This part is the floor and rear wall of a robot's wire feeder. From the middle of the floor's underside, x forward and z up, it stands on four M6 screws with 9 mm insulating bushes at x 38, y ±62 and x −86, y ±34. A 2.6 kg wire drive takes four M5 screws at x ±56, y 1 and −29, and a separate front wall two M4 at x 88, y ±66. Fittings pass the rear wall, whose outside is at x −102, at these y, z and thread sizes: −52, 142, M24; −52, 92, M20; −50, 48, M12; 0, 68, M12; −26, 24, M12; 44, 126, M12. A hood closes over it, with inside faces at y ±84 and z 186.5 and 30 mm bevels at 45° along the top corners. It needs M4 threads at x −90: on each side at z 48 and 140, and on top at y ±38. 400 a year.

Floor and wall in one bent sheet keep the wire inlet in line with the drive without any adjustment. I use 2 mm DC01, which bends cleanly and is thick enough for clinch nuts.

The floor is 200 × 160 mm, and the wall rises from its rear edge, cut off at the top corners to follow the hood's bevels. The hood needs threads on three sides, so the wall has three tabs 16 mm deep, bent forwards: two of 120 mm at the sides and one of 96 mm on top. Each is shorter than its edge, so the corners stay open and no bend runs into another. That makes four bends in all.

Every thread is a clinch nut, because 2 mm of sheet holds less than three turns of M5. The fittings' holes are 0.4 mm over their threads, and the feet's are 9.3 mm, so only the bushes touch the screws. The part is tumbled and powder-coated.

The model, in CadQuery:

```python
"""Feeder chassis."""

import math
import cadquery as cq

CLINCH = {4: (7.9, 5.4), 5: (8.7, 6.4)}  # self-clinching nuts: body, shank
BUSH = {5: (12, 7.5, 13.8), 6: (18, 9, 13.8)}
FEEDER_LENGTH, FEEDER_WIDTH, FEEDER_HEIGHT, FEEDER_BEVEL, CHASSIS_T, HOOD_T = 204, 168, 188, 30, 2, 1.5
FEEDER_FEET = [(x, side * y) for x, y in ((38, 62), (-86, 34)) for side in (1, -1)]
WIRE_Z = 68  # height of the wire's line in the feeder
HOOD_SPOTS = [(-90, z) for z in (48, 140)]
ROOF_SPOTS = [(-90, y) for y in (-38, 38)]
DRIVE_SPOTS = [(x, y) for x in (-56, 56) for y in (-29, 1)]
FRONT_SPOTS = [(FEEDER_LENGTH / 2 - 14, y) for y in (-66, 66)]
CONTROL_PORT, CURRENT_PORT, GAS_PORT, WIRE_PORT = (-52, 142, 24), (-52, 92, 20), (-50, 48, 12), (0, WIRE_Z, 12)
WATER_INLETS = [(-26, 24, 12), (44, 126, 12)]
FEEDER_HEEL, FEEDER_FLAT = FEEDER_LENGTH / 2 - 2 * CHASSIS_T, FEEDER_WIDTH - 4 * CHASSIS_T


def flange(centre, normal, length, width):
    """A bend about centre and the flat that runs on from it along +x."""
    inner, outer, k = CHASSIS_T, 2 * CHASSIS_T, math.sqrt(0.5)
    return (
        cq.Workplane(cq.Plane(centre, (1, 0, 0), normal))
        .moveTo(-outer, 0)
        .threePointArc((-outer * k, outer * k), (0, outer))
        .lineTo(length, outer)
        .lineTo(length, inner)
        .lineTo(0, inner)
        .threePointArc((-inner * k, inner * k), (-inner, 0))
        .close()
        .extrude(width / 2, both=True)
    )


wide, bevel = FEEDER_FLAT / 2, FEEDER_BEVEL - 6.5
low, high = 2 * CHASSIS_T, FEEDER_HEIGHT - HOOD_T - 2 * CHASSIS_T

# An end wall on its foot, with a tab on either side and on top for the hood's screws
foot = flange((-FEEDER_HEEL, 0, low), (0, 1, 0), FEEDER_HEEL + FEEDER_LENGTH / 2, FEEDER_FLAT)
wall = (
    cq.Workplane("YZ", origin=(-FEEDER_LENGTH / 2, 0, 0))
    .polyline([(-wide, low), (wide, low), (wide, high - bevel), (wide - bevel, high), (bevel - wide, high), (-wide, high - bevel)])
    .close()
    .extrude(CHASSIS_T)
)
near_tab = flange((-FEEDER_HEEL, -wide, low + 90), (0, 0, -1), 16, 120).edges("|Y").fillet(3)
far_tab = near_tab.mirror("XZ")
roof_tab = flange((-FEEDER_HEEL, 0, high), (0, -1, 0), 16, 96).edges("|Z").fillet(3)
chassis = foot.union(wall).union(near_tab).union(far_tab).union(roof_tab)

# Foot: feet, wire drive and front screws
for spots, d in (
    (FEEDER_FEET, BUSH[6][1] + 0.3),
    (DRIVE_SPOTS, CLINCH[5][1]),
    (FRONT_SPOTS, CLINCH[4][1]),
):
    chassis = chassis.cut(cq.Workplane("XY").pushPoints(spots).circle(d / 2).extrude(CHASSIS_T))

# Ports in the wall
for y, z, d in [CONTROL_PORT, CURRENT_PORT, GAS_PORT, WIRE_PORT, *WATER_INLETS]:
    port = cq.Workplane("YZ", origin=(-FEEDER_LENGTH / 2, 0, 0)).center(y, z).circle((d + 0.4) / 2).extrude(CHASSIS_T)
    chassis = chassis.cut(port)

# Hood nuts in the tabs
chassis = chassis.cut(
    cq.Workplane("XZ").pushPoints(HOOD_SPOTS).circle(CLINCH[4][1] / 2).extrude(FEEDER_WIDTH / 2 + 1, both=True)
)
chassis = chassis.cut(
    cq.Workplane("XY").workplane(offset=high).pushPoints(ROOF_SPOTS).circle(CLINCH[4][1] / 2).extrude(2 * CHASSIS_T + 1)
)

result = chassis
```
